A robot's turret may swing 170° each way. If the controller fails, this part, hanging from a ledge on the turret, must catch a fixed stop on the base.

- Datum: the ledge's flat underside. The part's axis is vertical, 190 mm from the turret's axis.
- The ledge is ductile iron, at least 20 mm in radius round that axis for 20 mm upward.
- Rubber buffers on the stop lie 23 to 43 mm below the datum. There the part may be 25 mm thick at most, or it touches before 170°.
- The base passes 67 mm below the datum.
- The edge of the turret's disc stands 18 mm from the part's axis, on the side of the turret's axis, from 18 to 45 mm below the datum.
- Drive at peak: 1,225 N m about the turret's axis, to be borne without damage, again and again.
- Crash at full speed: 380 J. The part may be spoilt but must not break off or pass the stop, and a fitter must be able to replace it.
- Indoors, with splashes; 300 a year.

The peak load is 1,225 / 0.19 = 6.4 kN. At mid-buffer it acts 29 mm from the end of the neck's root blend. A 16 mm neck has a section modulus of 402 mm³, so it sees about 465 MPa. 42CrMo4, tempered to about 28 HRC, bears that and stays tough enough to bend.

Bending is how it survives a crash. The smooth neck folds at about 570 N m, and 380 J turns it by some 40° on a hand sum, still to be tested. Threads would crack first if they took that bend. So a 30 mm collar, 5 mm thick, sits close in a recess in the ledge above the neck, and an M20 × 1.5 thread above it pulls it tight. A 4 mm radius joins neck and collar.

Below the neck the pin thins to 12 mm, where the moment is small. It ends 62 mm below the ledge, with two flats 10 mm apart for a spanner. It is turned from bar.

The flats serve only a straight pin. Bent by 40°, its tip stands some 35 mm off its axis and strikes the turret's disc before it has made a full turn. The fitter then saws the pin off about 15 mm below the ledge and turns out the stub with a pipe wrench.

The model, in CadQuery:

```python
"""Stop pin. It bears the drive's peak torque unharmed. A crash at full speed with full load, 380 J, bends its smooth neck by 40 degrees, at 570 N m, and then it is renewed;
it would pass over the stop at 70. Collar and thread, drawn tight in their seat, bear three times what the neck passes on to them.
z = 0 is the collar's upper face, 5 above the ledge's underside, and z points down."""

import cadquery as cq

LEAD_IN = 0.5
SLIP = 0.04
PIN_L = 67
PIN_NECK = 16
PIN_WAIST = 12
PIN_BLEND = 4
PIN_COLLAR, PIN_STUD_D, PIN_STUD, PIN_RELIEF = (30, 5), 20, 15, (17.8, 3, 1)  # sunk in the ledge; the relief's diameter, length and radius

PIN_FLATS, PIN_TAPER = (10, 8), (25, 35)

collar_r, collar_h = (PIN_COLLAR[0] - SLIP) / 2, PIN_COLLAR[1]
relief_d, relief_l, relief_r = PIN_RELIEF
across, length = PIN_FLATS

pin = (
    cq.Workplane("XZ")
    .moveTo(0, -PIN_STUD)
    .lineTo(PIN_STUD_D / 2 - 1, -PIN_STUD)
    .lineTo(PIN_STUD_D / 2, 1 - PIN_STUD)
    .lineTo(PIN_STUD_D / 2, -relief_l)
    .lineTo(relief_d / 2 + relief_r, -relief_l)
    .tangentArcPoint((-relief_r, relief_r))
    .lineTo(relief_d / 2, -relief_r)
    .tangentArcPoint((relief_r, relief_r))
    .lineTo(collar_r - LEAD_IN, 0)
    .lineTo(collar_r, LEAD_IN)
    .lineTo(collar_r, collar_h - LEAD_IN)
    .lineTo(collar_r - LEAD_IN, collar_h)
    .lineTo(PIN_NECK / 2 + PIN_BLEND, collar_h)
    .tangentArcPoint((-PIN_BLEND, PIN_BLEND))
    .lineTo(PIN_NECK / 2, PIN_TAPER[0])
    .lineTo(PIN_WAIST / 2, PIN_TAPER[1])
    .lineTo(PIN_WAIST / 2, PIN_L - 13)
    .lineTo(6.5, PIN_L - 10.5)
    .lineTo(6.5, PIN_L - 1)
    .lineTo(5.5, PIN_L)
    .lineTo(0, PIN_L)
    .close()
    .revolve(360, (0, 0, 0), (0, 1, 0))
)

flats = (
    cq.Workplane("XY", origin=(0, 0, PIN_L - length))
    .rarray(across + 5, 1, 2, 1)
    .rect(5, 20)
    .extrude(length)
)

result = pin.cut(flats)
```
